A machine's control box hangs on the side of its frame and holds a mains power supply and two motor drivers. This part closes its open side, which faces outward and stands upright.

- Box: 360 x 170 mm, with an 18 mm flange turned outward on all four sides.
- M3 threads in the flanges, from the middle: x = ±190 with y = ±60, and x = ±110 with y = ±95.
- About 30 W of heat must leave without a fan. The drivers stand at x = -15 and -55.
- No finger may reach inside.
- There is 230 V in the box, so the part needs an earth connection of its own, for an M4 lug on the inside near x = 150, y = -5.
- It comes off for service. 40 a year.

The flanges already give a flat seat, so the lid needs no bends: a sheet of 1.5 mm DC01, 396 x 206 mm, cut by laser and powder coated. It ends flush with the flanges, with corners of 4 mm.

Heat leaves by convection. Two rows of sixteen slots lie 100 mm apart, one low for cool air and one high for warm, and they span the drivers. Each slot is 3 x 30 mm, too narrow for a finger, and a row gives about 1,400 mm² of opening. The temperature inside is to be tested.

Eight holes of 3.9 mm leave play over the M3 threads, because the flanges' positions depend on several bends. A 4 mm hole takes a clinched earth stud, which cannot be undone from outside. The paint is masked there, so the lug's washer meets bare steel.

The model, in CadQuery:

```python
"""Box lid."""

import cadquery as cq

DECK_CLEAR = 3.9
BOX_L = 360
BOX_H = 170
BOX_FLANGE = 18
LID_T, LID_HOLES, LID_EARTH_AT = 1.5, [(BOX_L + 20, 120), (220, BOX_H + 20)], (150, -5)
BOTH = (-1, 1)


def corners(w, h):
    return [(i * w / 2, j * h / 2) for i in BOTH for j in BOTH]


LID_SCREWS = [spot for size in LID_HOLES for spot in corners(*size)]

lid = (
    cq.Workplane("XY")
    .box(BOX_L + 2 * BOX_FLANGE, BOX_H + 2 * BOX_FLANGE, LID_T, centered=(True, True, False))
    .edges("|Z")
    .fillet(4)
    .faces(">Z")
    .workplane(origin=(-30, 0, LID_T))
    .rarray(12, 100, 16, 2)
    .slot2D(30, 3, 90)
    .cutThruAll()
    .faces(">Z")
    .workplane(origin=(0, 0, LID_T))
    .pushPoints(LID_SCREWS)
    .hole(DECK_CLEAR)
    .faces(">Z")
    .workplane(origin=(0, 0, LID_T))
    .pushPoints([LID_EARTH_AT])
    .hole(4)
)

result = lid
```
